The mast of a walk-behind lifter carries the boom's pivot, 1,070 mm behind the front axle and 1,180 mm above the floor, and stands on a chassis floor plate whose top is 140 mm up and which ends 846 mm behind the axle. It must fit between boom cheeks 110 mm apart and stay within 100 mm of the pivot's axis above it, take a 45 mm pivot sleeve across its width, and keep clear of a drive unit that sweeps a 185 mm radius, up to 250 mm high, about an upright axis 1,080 mm back. Loads reach 14 kN at the pivot and about 2 kN m near the foot; pumps, a control box, gauges, a battery isolator, a switch box, a lamp and the steering stop's bracket, its heel 745 mm above the floor, hang on it, hoses and cables up to 16 mm run up to the boom, and 150 are needed a year.

A plumb post under the pivot would stand in the drive unit, so the mast leans back 16°. Its foot is then centred 772 mm behind the axle, ahead of the swept circle; its flanks and rear face overhang the floor plate by 4 mm.

I use a 100 × 150 × 5 mm hollow section in S355, with the long side in the plane of bending. The 100 mm width leaves 5 mm to each cheek. At a 48 mm port the section modulus is about 70 cm³, so 2 kN m gives 29 MPa.

The tube doubles as the duct: ports in front, rear and right walls let hoses and cables in and out, and tapped M5 holes take the equipment. The rear ports of 16 and 20 mm are tapped M16 × 1.5 and M20 × 1.5 for cable glands. The foot is sawn at 16° to sit flat.

The top ends 50 mm above the pivot. Its corners are then 90 mm from the axis, inside the 100 mm allowed. Sawing, drilling and tapping make the whole piece.

The model, in CadQuery:

```python
"""Mast. The origin lies on the boom pivot's axis; x is the machine's right, y forward and z up along the mast, which is fitted leaning back 16 degrees."""

import math
import cadquery as cq

RAIL, MAST = (60, 120, 4), (100, 150, 5)
AXLE_Z = 200
BELLY = AXLE_Z - RAIL[1] / 2
PIVOT_Y, PIVOT_Z, LEAN, MAST_TOP = -1070, 1180, 16, 50
MAST_FOOT = (BELLY - PIVOT_Z) / math.cos(math.radians(LEAN))
MAST_FACE = MAST[1] / 2
PIVOT_SLEEVE_D = 45
BOX_Z = -465
BOX_SCREWS = (-40, 60)
BOX_PORT = -103
PUMP_Z, PUMP_EARS = (-720, -830), (30, 50)
GAUGE_Z = -205
GAUGE_X = 26
GAUGE_SCREWS = 17
FITTING_HOLE = 24
ISOLATOR_Z = -510
ISOLATOR_SCREWS = 27
ISOLATOR_HOLE = 50
SWITCH_BOX_AT = (24, -357)
SWITCH_BOX_SCREW = 105
SWITCH_BOX_PORT = 25
LAMP_Z = -125
LAMP_SCREWS = (-40, 10)
LAMP_SCREW_DROP = 28
MAST_FRONT_PORTS = [(-1010, 48), (-935, 48), (-640, 32), (BOX_Z + BOX_PORT, 48), (-265, 48)]  # z, d
MAST_REAR_PORTS = [(0, -790, 20), (-22, -545, 16), (0, -340, 25), (0, -150, 25), (0, -835, 16)]  # x, z, d
STOP_BRACKET_Z = 745
STOP_BRACKET_SCREW = (24, (44, 58))
SIDES = (-1, 1)


def cos(angle):
    return math.cos(math.radians(angle))


def tan(angle):
    return math.tan(math.radians(angle))


ON_MAST = cq.Location((0, PIVOT_Y, PIVOT_Z), (1, 0, 0), LEAN)


def on_mast(x, y, z):
    return cq.Vector(*(ON_MAST * cq.Location((x, y, z))).toTuple()[0])


def hollow_section(width, height, wall, start, end):
    """EN 10219 hollow section, with corners of twice the wall."""
    plane = cq.Workplane("XY", origin=(0, 0, start))
    outside = plane.rect(width, height).extrude(end - start).edges("|Z").fillet(2 * wall)
    inside = plane.rect(width - 2 * wall, height - 2 * wall).extrude(end - start).edges("|Z").fillet(wall)
    return outside.cut(inside)


STOP_BRACKET_FOOT = (STOP_BRACKET_Z - on_mast(0, -MAST_FACE, 0).z) / cos(LEAN)  # where the bracket's heel lies along the mast
BRACKET_SCREWS = [(s * STOP_BRACKET_SCREW[0], rise) for s in SIDES for rise in STOP_BRACKET_SCREW[1]]
PUMP_SCREWS = [(k * PUMP_EARS[0], z + k * PUMP_EARS[1]) for z in PUMP_Z for k in SIDES]

wall, side = MAST[2], MAST[0] / 2
front = [(0, z, d) for z, d in MAST_FRONT_PORTS] + [(0, BOX_Z + z, 5) for z in BOX_SCREWS] + [(x, z, 5) for x, z in PUMP_SCREWS]
rear = MAST_REAR_PORTS + [(s * GAUGE_X, GAUGE_Z, FITTING_HOLE) for s in SIDES] + [(0, GAUGE_Z + s * GAUGE_SCREWS, 5) for s in SIDES]
rear = rear + [(x, STOP_BRACKET_FOOT + rise, 5) for x, rise in BRACKET_SCREWS]
right = [(0, ISOLATOR_Z, ISOLATOR_HOLE)] + [(s * ISOLATOR_SCREWS, ISOLATOR_Z + s * ISOLATOR_SCREWS, 5) for s in SIDES]
right += [(y, LAMP_Z - LAMP_SCREW_DROP, 5) for y in LAMP_SCREWS]
right += [(*SWITCH_BOX_AT, SWITCH_BOX_PORT)] + [(SWITCH_BOX_AT[0], SWITCH_BOX_AT[1] + s * SWITCH_BOX_SCREW, 5) for s in SIDES]

reach = MAST[1]
waste = (
    cq.Workplane("YZ")
    .polyline([
        (-reach, MAST_FOOT + reach * tan(LEAN)),
        (reach, MAST_FOOT - reach * tan(LEAN)),
        (reach, MAST_FOOT - 2 * reach),
        (-reach, MAST_FOOT - 2 * reach),
    ])
    .close()
    .extrude(MAST[0], both=True)
)
tube = hollow_section(*MAST, MAST_FOOT - MAST[1], MAST_TOP).cut(waste)
tube = tube.cut(cq.Workplane("YZ").circle(PIVOT_SLEEVE_D / 2).extrude(side, both=True))
for x, z, d in front:
    tube = tube.cut(cq.Workplane("XZ", origin=(x, MAST_FACE, z)).circle(d / 2).extrude(wall))
for x, z, d in rear:
    tube = tube.cut(cq.Workplane("XZ", origin=(x, -MAST_FACE, z)).circle(d / 2).extrude(-wall))
for y, z, d in right:
    tube = tube.cut(cq.Workplane("YZ", origin=(side, y, z)).circle(d / 2).extrude(-wall))

result = tube
```
